This part closes the rear of a servo motor, fixes its rear bearing and houses the speed feedback. Datum: joint face on the housing, z = 0, z rearward; angles anticlockwise from x, seen from the rear.

- Housing: 190 square, with corners recessed to x ±64, y ±64 and a 12 mm radius inside them, which stay open for the M12 screws of the front flange; recess 172.02 wide and 8 deep, M8 threads at x ±57.5, y ±77.5.
- Winding heads in the housing, 300 V: radius 55.5 to 78.5, reaching back to z = -2. Metal stays 3 mm off them.
- Bearing 62 x 16, from z = -12 to 4, clamped by a tapped ring in front of it. Three M4 screws on a 74 circle at 75°, 195° and 315° must be reachable from the rear. Thrust 750 N rearward, 600 N forward.
- Feedback stator: 80 mm foot resting at z = 8, turnable; three M3 clamp screws on an 87 circle from 15°, clamps standing at z = 9.
- Feedback socket: M20 x 1.5, 26 mm sealing face at radius 56, z = 22.5, pointing out at 66°.
- Cover: 106 mm bore, 5.5 deep, rim at z = 36; four M4 on a 92 circle from 0°.
- IP65, 3,000 a year.

One die casting in A380 can hold the bearing on one side and enclose the feedback on the other, so both share one axis. Seats, spigots and threads are machined afterwards.

A thin plate covers the housing: 4.5 mm at the middle of each side, rising inward in a 6.5° cone. Six ribs inside stiffen it round a hub with about 4.5 mm of wall at the bearing. The seat is 0.25 mm shallower than the bearing, so the clamping ring presses on the outer ring and not on the hub.

The bearing ring's three screws sit in counterbores in the drum's floor. With them out, the shield comes off and leaves the bearing on the shaft.

The drum is 111 mm outside. Four posts inside it take the cover's screws, and a flat pad gives the socket its sealing face. O-ring grooves in both spigots keep coolant out, and two notches under the cover's rim take a screwdriver to prise it off.

The part in CadQuery (millimetres):

```python
"""Rear shield."""

import math
import cadquery as cq

FRAME = 190
HALF = FRAME / 2
FACE_HALF = 64  # half the width of a housing face, between the corner recesses
RECESS_R = 12  # leaves room for an M12 washer round each mounting hole
STOCK = 0.5  # left on the castings' machined faces
TIE_X, TIE_Y = 57.5, 77.5
TIES = [(sx * TIE_X, sy * TIE_Y) for sx, sy in ((1, 1), (-1, 1), (-1, -1), (1, -1))]
TIE_HOLE = 9
SPIGOT_D, SPIGOT_L, SPIGOT_BORE = 172, 7, 163.4
SHIELD_SPIGOT_D = SPIGOT_D + 0.02
SPIGOT_PLAY = 0.1  # of the cover on the drum
CORD_DEPTH = 1.55
CORD_WIDTH = 3
CORD_AT = 1.5
SMALL_CORD_DEPTH = 1.15
SMALL_CORD_WIDTH = 2.15
FLANGE_T = 18
REAR_BEARING, REAR_BEARING_AT = (30, 62, 16), 220  # 6206, fixed
HOUSING_L = 214
SHIELD_AT = FLANGE_T + HOUSING_L
SHIELD_EDGE, SHIELD_SLOPE, SHIELD_BOSS = 4.5, 6.5, 5.5  # thickness in the middle of a side; its back's cone; the screws' seats
DRUM_D, DRUM_BORE, DRUM_FLOOR, DRUM_H = 111, 100, 9, 36
DRUM_SPIGOT_D, DRUM_SPIGOT_L = 106, 5.5
PRY_W, PRY_DEPTH, PRY_R = 8, 1.5, 53.7  # two notches under the cover's rim take a screwdriver
SHIELD_HUB_D, SHIELD_BORE = 71, 52
SEAT_FLOOR = REAR_BEARING_AT + REAR_BEARING[2] - SHIELD_AT
SEAT_MOUTH = SEAT_FLOOR - REAR_BEARING[2] + 0.25  # the outer ring stands proud, so that the retainer clamps it
RETAINER_HOLE = 4.5
RETAINER_PCD = 74
RETAINER_TURN = 75
RETAINER_SINK_D, RETAINER_SINK = 8, 3.5  # its screws go in from the drum, so that the shield comes off its bearing; z of their seats
CLAMP_PCD, CLAMP_TURN = 87, 15
CLAMP_TAP_D, CLAMP_TAP_DEPTH = 3, 8
COVER_PCD = 92
COVER_TAP_D, COVER_TAP_PITCH, COVER_TAP_DEPTH, COVER_TAP_DRILLED = 4, 0.7, 10.5, 12.5
SOCKET_TURN, SOCKET_R, SOCKET_Z, SOCKET_PAD, SOCKET_SEAT = 66, 56, 22.5, 28, 26  # the feedback socket's pad
SOCKET_TAP_D, SOCKET_TAP_DEPTH = 20, 11
CARRIER_FOOT_D = 80
CARRIER_SUNK = 1


def tan(degrees):
    return math.tan(math.radians(degrees))


def polar(r, degrees):
    return r * math.cos(math.radians(degrees)), r * math.sin(math.radians(degrees))


def circle_of(diameter, count, turn=0):
    return [polar(diameter / 2, turn + k * 360 / count) for k in range(count)]


def square_of(pitch):
    return [(sx * pitch / 2, sy * pitch / 2) for sx, sy in ((1, 1), (-1, 1), (-1, -1), (1, -1))]


def quartered(corners):
    """A closed outline from the corners of its first quarter."""
    return [(c[0] * u - c[1] * v, c[0] * v + c[1] * u, *c[2:]) for u, v in ((1, 0), (0, 1), (-1, 0), (0, -1)) for c in corners]


def mirrored(corners):
    """A closed outline from its corners above the x axis."""
    return corners + [(c[0], -c[1], *c[2:]) for c in reversed(corners)]


def bend(before, corner, after):
    """Where a rounded corner begins, its middle, and where it ends."""
    tip = cq.Vector(*corner[:2])
    if len(corner) == 2 or not corner[2]:
        return [tip]
    a, b = (cq.Vector(*before[:2]) - tip).normalized(), (cq.Vector(*after[:2]) - tip).normalized()
    half, radius = a.getAngle(b) / 2, corner[2]
    reach = radius / math.tan(half)
    return [tip + a * reach, tip + (a + b).normalized() * (radius * (1 / math.sin(half) - 1)), tip + b * reach]


def outline(corners, plane="XY"):
    """The closed wire through the corners, each rounded by its own radius."""
    if sum(a[0] * b[1] - b[0] * a[1] for a, b in zip(corners, corners[1:] + corners[:1])) < 0:
        corners = corners[::-1]
    bends = [bend(corners[k - 1], corner, corners[(k + 1) % len(corners)]) for k, corner in enumerate(corners)]
    wire = cq.Workplane(plane).moveTo(bends[0][-1].x, bends[0][-1].y)
    for this in bends[1:] + bends[:1]:
        wire = wire.lineTo(this[0].x, this[0].y)
        if len(this) == 3:
            wire = wire.threePointArc((this[1].x, this[1].y), (this[2].x, this[2].y))
    return wire.close()


def revolved(profile):
    """The profile, in x and z, turned about the z axis."""
    return outline(profile, "XZ").revolve(360, (0, 0, 0), (0, 1, 0))


def lozenge(length, width, radius):
    """The footprint of a rib or a boss."""
    return outline([(sx * length / 2, sy * width / 2, radius) for sx, sy in square_of(2)])


def tapped(d, pitch, depth, drilled):
    """A blind tapped hole down from z = 0."""
    r, core = d / 2, (d - pitch) / 2
    return revolved([(0, 0), (r, 0), (r, -depth), (core, -depth), (core, -drilled), (0, -drilled - core / tan(59))])


def drafted(shape, root, tip, draft):
    """A sketch of the xy plane, drawn out from z = root to z = tip, and narrowing on its way."""
    body = shape.extrude(abs(tip - root), taper=draft)
    return (body if tip > root else body.mirror("XY")).translate((0, 0, root))


def cone(bottom_r, top_r, height):
    """It stands on z = 0."""
    return cq.Workplane(obj=cq.Solid.makeCone(bottom_r, top_r, height))


def core_pin(d, depth):
    """It stands on z = 0."""
    return revolved([(0, 0), (d / 2, 0), (d / 2 - depth * tan(9 / math.sqrt(depth)), depth, d / 8), (0, depth)])


def facing_front(body):
    return body.rotate((0, 0, 0), (1, 0, 0), 180)


def placed(body, points, z=0):
    """A copy of the body at each point, raised by z."""
    shape = body.val()
    return cq.Workplane("XY", origin=(0, 0, z)).pushPoints(points).eachpoint(lambda place: shape.moved(place), True)


def arrayed(body, radius, count, turn=0):
    """Copies of the body round the z axis, each turned to face outwards."""
    shape = body.val()
    return cq.Workplane("XY").polarArray(radius, turn, 360, count).eachpoint(lambda place: shape.moved(place), True)


def spigot_profile(d):
    """Spigot and O-ring groove from the joint face at z = 0, pointing forward."""
    r = d / 2
    root = SPIGOT_D / 2 - CORD_DEPTH
    return [(x, -z) for x, z in [(r, 0), (r, CORD_AT), (root, CORD_AT), (root, CORD_AT + CORD_WIDTH), (r, CORD_AT + CORD_WIDTH), (r, SPIGOT_L - 1),
        (r - 0.5, SPIGOT_L)]]


def frame_corners():
    """The outline of housing and shield: four faces between recessed corners."""
    return quartered([(HALF, FACE_HALF, 1.2), (FACE_HALF, FACE_HALF, RECESS_R), (FACE_HALF, HALF, 1.2)])


def shield_back(r):
    return SHIELD_EDGE + (HALF - r) * tan(SHIELD_SLOPE)


DRUM_TOP, RECESS_CAST = DRUM_H + DRUM_SPIGOT_L, DRUM_FLOOR - CARRIER_SUNK + STOCK
SHIELD_CAST = [
    (SHIELD_BORE / 2 - STOCK, RECESS_CAST), (CARRIER_FOOT_D / 2 - STOCK - 0.2, RECESS_CAST), (CARRIER_FOOT_D / 2 - STOCK, DRUM_FLOOR),
    (DRUM_BORE / 2 - 0.4, DRUM_FLOOR, 0.8), (DRUM_BORE / 2 + 0.4, DRUM_TOP + STOCK), (DRUM_SPIGOT_D / 2 + STOCK, DRUM_TOP + STOCK),
    (DRUM_SPIGOT_D / 2 + STOCK + 0.15, DRUM_H + STOCK), (DRUM_D / 2 - 0.1, DRUM_H + STOCK), (DRUM_D / 2 + 0.4, shield_back(DRUM_D / 2), 1),
    (88, shield_back(88)), (88, -STOCK),
    (SPIGOT_D / 2 + STOCK + 0.2, -STOCK), (SPIGOT_D / 2 + STOCK, -SPIGOT_L - STOCK), (SPIGOT_BORE / 2 + 0.3, -SPIGOT_L - STOCK),
    (SPIGOT_BORE / 2 - 0.2, 2.2, 1.5),
    (DRUM_D / 2, DRUM_FLOOR - 4), (SHIELD_HUB_D / 2 + 0.3, DRUM_FLOOR - 4, 1.5), (SHIELD_HUB_D / 2 - 0.3, SEAT_MOUTH - STOCK),
    (REAR_BEARING[1] / 2 - 0.3, SEAT_MOUTH - STOCK),
    (REAR_BEARING[1] / 2 - 0.8, SEAT_FLOOR - STOCK, 0.8), (SHIELD_BORE / 2 - STOCK + 0.3, SEAT_FLOOR - STOCK)]
SHIELD_SPIGOT = spigot_profile(SHIELD_SPIGOT_D)
REAR_SEAT = [(REAR_BEARING[1] / 2 + 0.5, SEAT_MOUTH), (REAR_BEARING[1] / 2, SEAT_MOUTH + 0.5), (REAR_BEARING[1] / 2, SEAT_FLOOR),
    (SHIELD_BORE / 2, SEAT_FLOOR), (SHIELD_BORE / 2, DRUM_FLOOR + 1)]
DRUM_R, DRUM_ROOT, DRUM_GROOVE = (DRUM_SPIGOT_D - SPIGOT_PLAY) / 2, DRUM_SPIGOT_D / 2 - SMALL_CORD_DEPTH, DRUM_H + 1.2
DRUM_SPIGOT = [(DRUM_R - 0.4, DRUM_TOP), (DRUM_R, DRUM_TOP - 0.8), (DRUM_R, DRUM_GROOVE + SMALL_CORD_WIDTH), (DRUM_ROOT, DRUM_GROOVE + SMALL_CORD_WIDTH),
    (DRUM_ROOT, DRUM_GROOVE), (DRUM_R, DRUM_GROOVE), (DRUM_R, DRUM_H)]
RETAINER_HOLES = circle_of(RETAINER_PCD, 3, RETAINER_TURN)
SOCKET_PLACE = cq.Plane(origin=(*polar(SOCKET_R, SOCKET_TURN), SOCKET_Z), xDir=(0, 0, 1), normal=(*polar(1, SOCKET_TURN), 0))


def without_inner_cores(casting):
    """Pins that hollow the cover's posts and lead the retainer's holes."""
    return (
        casting
        .cut(placed(core_pin(6.4, DRUM_TOP - COVER_TAP_DRILLED - 3), circle_of(COVER_PCD + 5, 4)))
        .cut(placed(core_pin(RETAINER_HOLE - 0.3, 12), RETAINER_HOLES, SEAT_MOUTH - STOCK))
    )


def without_outer_cores(casting):
    """Pins that lead the cover's holes and the seats of the retainer's screws."""
    return (
        casting
        .cut(placed(facing_front(core_pin(3.1, 9)), circle_of(COVER_PCD, 4), DRUM_TOP + STOCK))
        .cut(placed(facing_front(core_pin(RETAINER_SINK_D - 0.3, DRUM_FLOOR - RETAINER_SINK)), RETAINER_HOLES, DRUM_FLOOR + STOCK))
    )


def shield_casting():
    casting = (
        drafted(outline(frame_corners()), -STOCK, SHIELD_BOSS + 1, 1.5)
        .cut(revolved([(0, -1), (87.5, -1), (87.5, shield_back(87.5)), (120, shield_back(120)), (120, 8), (0, 8)]))
        .union(revolved(SHIELD_CAST))
        .union(placed(cone(6.3, 6.15, SHIELD_BOSS - 2), TIES, 2))
        .cut(placed(cone(TIE_HOLE / 2 - 0.7, TIE_HOLE / 2 - 0.3, SHIELD_BOSS + STOCK), TIES, -STOCK))
    )
    # Inside: bosses for the retainer's and the clamps' screws, and six ribs
    casting = (
        casting
        .union(placed(cone(4.3, 4.7, DRUM_FLOOR - 3 - SEAT_MOUTH + STOCK), RETAINER_HOLES, SEAT_MOUTH - STOCK))
        .union(placed(cone(5.7, 6, DRUM_FLOOR - RETAINER_SINK), circle_of(RETAINER_PCD + 1, 3, RETAINER_TURN), RETAINER_SINK - 3))
        .union(placed(cone(3.5, 3.8, CLAMP_TAP_DEPTH - 3), circle_of(CLAMP_PCD, 3, CLAMP_TURN), DRUM_FLOOR - CLAMP_TAP_DEPTH))
        .union(arrayed(drafted(lozenge(49, 3.4, 0), DRUM_FLOOR - 3.5, 1, 2), 58.5, 6, CLAMP_TURN))
    )
    # In the drum: posts for the cover's screws, and the pad for the feedback socket
    post = drafted(lozenge(11.4, 9.4, 4.5), DRUM_FLOOR - 1, DRUM_TOP + STOCK, 1.2)
    pad = drafted(outline(mirrored([(DRUM_BORE / 2 - 1, SOCKET_PAD / 2), (SOCKET_R + STOCK + 0.5, SOCKET_PAD / 2, 2)])), DRUM_FLOOR - 2,
        DRUM_H + STOCK, 1)
    notch = drafted(lozenge(PRY_W, PRY_W, 1.5), DRUM_H + STOCK + 0.1, DRUM_H - PRY_DEPTH, 4)
    casting = (
        casting
        .union(arrayed(post, COVER_PCD / 2 + 1, 4))
        .union(pad.rotate((0, 0, 0), (0, 0, 1), SOCKET_TURN))
        .cut(arrayed(notch, PRY_R + PRY_W / 2, 2))
    )
    return without_outer_cores(without_inner_cores(casting))


recess = CARRIER_FOOT_D / 2
floor = cq.Workplane("XY", origin=(0, 0, DRUM_FLOOR))
shield = (
    shield_casting()
    .cut(revolved([(120, 0), *SHIELD_SPIGOT, (60, -SPIGOT_L), (60, SEAT_MOUTH), *REAR_SEAT, (0, DRUM_FLOOR + 1), (0, -20), (120, -20)]))
    .cut(revolved([(0, DRUM_FLOOR - CARRIER_SUNK), (recess, DRUM_FLOOR - CARRIER_SUNK), (recess, DRUM_TOP), *DRUM_SPIGOT, (70, DRUM_H), (70, 50),
        (0, 50)]))
    .copyWorkplane(floor)
    .pushPoints(TIES)
    .hole(TIE_HOLE)
    .copyWorkplane(floor)
    .pushPoints(RETAINER_HOLES)
    .cboreHole(RETAINER_HOLE, RETAINER_SINK_D, DRUM_FLOOR - RETAINER_SINK, DRUM_FLOOR - SEAT_MOUTH + 1)
    .copyWorkplane(floor)
    .pushPoints(circle_of(CLAMP_PCD, 3, CLAMP_TURN))
    .hole(CLAMP_TAP_D, CLAMP_TAP_DEPTH + 1)
    .cut(placed(tapped(COVER_TAP_D, COVER_TAP_PITCH, COVER_TAP_DEPTH, COVER_TAP_DRILLED), circle_of(COVER_PCD, 4), DRUM_TOP))
    .cut(cq.Workplane(SOCKET_PLACE).circle(SOCKET_SEAT / 2).extrude(3))
    .cut(cq.Workplane(SOCKET_PLACE).circle(SOCKET_TAP_D / 2).extrude(-SOCKET_TAP_DEPTH))
)

result = shield
```
